Closes the rear of a 100 kN hydraulic cylinder and guides its rod. Depths run outward from the inner face; heights from the rod axis.

- Barrel: 119.95 mm spigot, 16.4 mm long; its 136 mm shoulder bears on the inner face, with a 4 mm dowel 64 mm below the axis
- Piston stops at depth 16.6 mm; its 80 mm cushion step, 7.6 mm long, needs 0.05 mm of gap all round
- Rod 69.9 mm; bonded liner 76 x 25 mm; pressure seal, U-cup 78 x 5.5 mm, retainer 106 x 7 mm, held by six M5 screws on a 92 mm circle; leakage drains to the far side through an M10x1 hollow screw at depth 67.1 mm, level with the axis
- Four M16 tie bolts on a 128 mm square, heads with 3 mm washers seating at depth 73 mm; 70 kN each
- Manifold on top, 85 mm up: oil port at depth 27.1 mm, 12 mm to the near side; two M8 screws at depth 36 mm, ±30 mm; two 6 mm dowels at depth 12 mm, ±42 mm
- Two posts on the outer face, ±65 mm: 14 mm spigot, M12 stud
- Oil 21 MPa, tested at 31.5 MPa
- 150 a year

The cap has to hold pressure, centre the rod and give the manifold a flat seat. It is milled from a C45 block and bored on the lathe; 150 a year doesn't pay for a forging die.

- **170 mm square:** this puts the top at the manifold's height and leaves 5.5 mm of wall outside the 31 mm bolt counterbores.
- **97 mm long:** the bolt seats are sunk 24 mm. Washer and head take 19 mm, so nothing stands out behind.
- **Bore:** from the inner face come the spigot seat, an 80.1 mm cushion recess to H7, and the liner's seat. The liner is centred on the recess when it is bonded, so the step doesn't rub.
- **Seals:** a drain groove lies between the pressure seal and the U-cup, so the U-cup sees only leakage. A cross hole takes the oil to the far side.
- **Post holes:** a 14 mm seat, 6.5 mm deep, centres each post before its M12 thread pulls it down.

The model, in FreeCAD:

```python
"""Rear cap."""

import math

import FreeCAD as App
import Part
from FreeCAD import Vector

ROD_D = 69.9
STROKE = 167.6  # stop to stop
CAP, CAP_L, CAP_EDGE = 170, 97, 1.5
CAP_GAP = 140
SPIGOT_D = 120
PISTON_L = 24
STEP_D = 80
STEP_PLAY = 0.1
FRONT_FLOOR = 35  # depth of the piston's stop face in the front cap
REAR_FLOOR = STROKE + PISTON_L - CAP_GAP - FRONT_FLOOR
TIE_SQUARE = 128
TIE_SUNK = 24
DOWEL_R, BARREL_DOWEL, MANIFOLD_DOWEL = 64, (4, 12, 7), (6, 16, 10)  # diameter, length, depth in the cap
RECESS_D, RECESS_L = STEP_D + STEP_PLAY, 13
PORT_AT = 10.5
BEARING_D = 76
BEARING_L = 25
BEARING_BORE = 70
LAND_D = 70.4
SEAL_AT, SEAL_W, SEAL_D = 40, 5.8, 82
DRAIN_AT, DRAIN_W, DRAIN_D = 49, 3, 76
CUP_L, CUP_D = 5.5, 78
SEAT_AT = 60
RETAINER_D = 106
RETAINER_PCD = 92
POST_OFF = 65
POST_SPIGOT = 14
POST_SPIGOT_L = 6
POST_M = 12
POST_STUD_L = 25
GALLERY = 14.5  # 114 L/min at 11.5 m/s
REAR_PORT = (-CAP_GAP / 2 - REAR_FLOOR - PORT_AT, -12)
BLOCK_SCREWS, BLOCK_DOWELS = [(-106, -30), (-106, 30)], [(-82, -42), (-82, 42)]
BANJO_IN = 8
PITCH = {2.5: 0.45, 3: 0.5, 4: 0.7, 5: 0.8, 6: 1, 8: 1.25, 10: 1.5, 12: 1.75, 16: 2}
DOWN = (0, 0, -1)
RIGHT = (1, 0, 0)
NEAR = (0, -1, 0)


class Drilling:
    def __init__(self, at, way, d, depth, thread=None, seat=None, ream=None, angle=140):
        self.at, self.way = at, way
        self.d, self.depth = d, depth
        self.thread, self.seat, self.ream = thread, seat, ream  # each (diameter, depth)
        self.angle = angle


def in_jig(*holes):
    """Holes from the drill press end in a twist drill's point."""
    for h in holes:
        h.angle = 118
    return list(holes)


def tapped(at, way, m, engaged, pitch=None, seat=None):
    """A hole for a thread that goes in by `engaged`: tapped 1.5 pitches further, and drilled 1.6 more."""
    pitch = pitch or PITCH[m]
    thread = math.ceil(2 * engaged + 3 * pitch) / 2
    return Drilling(at, way, round((m - pitch) * 20) / 20, math.ceil(2 * thread + 3.2 * pitch) / 2, (m, thread), seat)


def dowel_hole(at, way, size):
    """Reamed to grip the dowel in a cap."""
    d, length, pressed = size
    depth = pressed + 1
    return Drilling(at, way, d - 0.2, depth + 0.5, ream=(d, depth))


def circle(diameter, count, start=0):
    return [(diameter / 2 * math.cos(a), diameter / 2 * math.sin(a)) for a in (math.radians(start + 360 * k / count) for k in range(count))]


def square(side):
    return [(u * side / 2, v * side / 2) for u in (-1, 1) for v in (-1, 1)]


PORT_RING_SEAT = (20.5, 2)
RETAINER_SCREWS = circle(RETAINER_PCD, 6, 30)


def cap_holes(side, floor, screws):
    """What both caps have. Each cap's origin is the middle of its inner face; side is +1 at the front."""
    drain = (side * (floor + DRAIN_AT + DRAIN_W / 2), CAP / 2, 0)
    return {
        "retainer screws": in_jig(*(tapped((side * (floor + SEAT_AT), y, z), (-side, 0, 0), 5, 9) for y, z in RETAINER_SCREWS)),
        "barrel dowel": in_jig(dowel_hole((0, 0, -DOWEL_R), (side, 0, 0), BARREL_DOWEL)),
        "drain port": [tapped(drain, NEAR, 10, BANJO_IN, 1)],
        "drain": [Drilling(drain, NEAR, 4, (CAP - DRAIN_D) / 2 + 0.5)],
        "manifold screws": [tapped((x - side * CAP_GAP / 2, y, CAP / 2), DOWN, 8, 12) for x, y in screws],
    }


REAR_CAP_HOLES = {
    **cap_holes(-1, REAR_FLOOR, BLOCK_SCREWS),
    "tie bolts": [Drilling((-CAP_L, y, z), RIGHT, 17, CAP_L + 0.5, seat=(31, TIE_SUNK)) for y, z in square(TIE_SQUARE)],
    "posts": [tapped((-CAP_L, 0, z), RIGHT, POST_M, POST_STUD_L, seat=(POST_SPIGOT, POST_SPIGOT_L + 0.5)) for z in (-POST_OFF, POST_OFF)],
    "manifold dowels": [dowel_hole((x + CAP_GAP / 2, y, CAP / 2), DOWN, MANIFOLD_DOWEL) for x, y in BLOCK_DOWELS],
    "cylinder port": [Drilling((REAR_PORT[0] + CAP_GAP / 2, REAR_PORT[1], CAP / 2), DOWN, GALLERY, (CAP - BEARING_BORE) / 2, seat=PORT_RING_SEAT)],
}


def point(d, angle=140):
    """The height of a drill's point; drills over 25 mm have a flat end."""
    return d / 2 / math.tan(math.radians(angle / 2)) if d <= 25 and angle < 180 else 0


def every(table):
    return [h for holes in table.values() for h in holes]


def outline(points):
    """A face through the points."""
    return Part.Face(Part.makePolygon(points + points[:1]))


def spin(points):
    """Revolves a half section of (diameter, x) points about the X axis."""
    return outline([Vector(x, d / 2, 0) for d, x in points]).revolve(Vector(0, 0, 0), Vector(1, 0, 0), 360)


def ring(inner, outer, start, width):
    return [(inner, start), (outer, start), (outer, start + width), (inner, start + width)]


def drill(shape, holes):
    """Cuts each hole with its point, thread, reamed length, and seat."""
    for h in holes:
        steps = [s for s in (h.seat, h.thread, h.ream, (h.d, h.depth)) if s]
        top = -1
        section = [Vector(0, 0, top)]
        for d, depth in steps:
            section += [Vector(d / 2, 0, top), Vector(d / 2, 0, depth)]
            top = depth
        section.append(Vector(0, 0, top + point(h.d, h.angle)))
        tool = outline(section).revolve(Vector(0, 0, 0), Vector(0, 0, 1), 360)
        tool.Placement = App.Placement(Vector(*h.at), App.Rotation(Vector(0, 0, 1), Vector(*h.way)))
        shape = shape.cut(tool)
    return shape


def bevelled_box(x0, x1, y0, y1, z0, z1, edge):
    """A block with all twelve edges chamfered, mitred at the corners."""
    box = Part.makeBox(x1 - x0, y1 - y0, z1 - z0, Vector(x0, y0, z0))
    prisms = []
    for axis in (Vector(1, 0, 0), Vector(0, 1, 0), Vector(0, 0, 1)):
        along = [e for e in box.Edges if abs(e.tangentAt(e.FirstParameter).dot(axis)) > 0.5]
        prisms.append(box.makeChamfer(edge, along))
    return prisms[0].common(prisms[1]).common(prisms[2])


def cap_bore(floor):
    """From the inner face outward: barrel spigot, cushion recess, bearing seat and land."""
    seat = floor + RECESS_L
    return [(SPIGOT_D + 2, 0), (SPIGOT_D, 3), (SPIGOT_D, floor), (RECESS_D + 1, floor), (RECESS_D, floor + 0.5), (RECESS_D, seat),
            (BEARING_D + 1, seat), (BEARING_D, seat + 0.5), (BEARING_D, seat + BEARING_L), (LAND_D, seat + BEARING_L), (LAND_D, floor + SEAT_AT - CUP_L)]


def cap_mouth(floor, end):
    """From the outer end inward: the retainer's seat and the pocket of the low-pressure seal."""
    seat = floor + SEAT_AT
    return [(RETAINER_D + 1, end), (RETAINER_D, end - 0.5), (RETAINER_D, seat), (CUP_D + 1, seat), (CUP_D, seat - 1), (CUP_D, seat - CUP_L)]


def cap_grooves(floor):
    return [(SEAL_D, floor + SEAL_AT, SEAL_W), (DRAIN_D, floor + DRAIN_AT, DRAIN_W)]


side = -1
floor = REAR_FLOOR
holes = REAR_CAP_HOLES

end = CAP_L
cap = bevelled_box(-CAP_L, 0, -CAP / 2, CAP / 2, -CAP / 2, CAP / 2, CAP_EDGE)
through = [(0, 0), *cap_bore(floor), *reversed(cap_mouth(floor, end)), (0, end)]
for section in (through, *(ring(ROD_D, *groove) for groove in cap_grooves(floor))):
    cap = cap.cut(spin([(d, side * x) for d, x in section]))
cap = drill(cap, every(holes))

result = cap.removeSplitter()
Part.show(result)
```
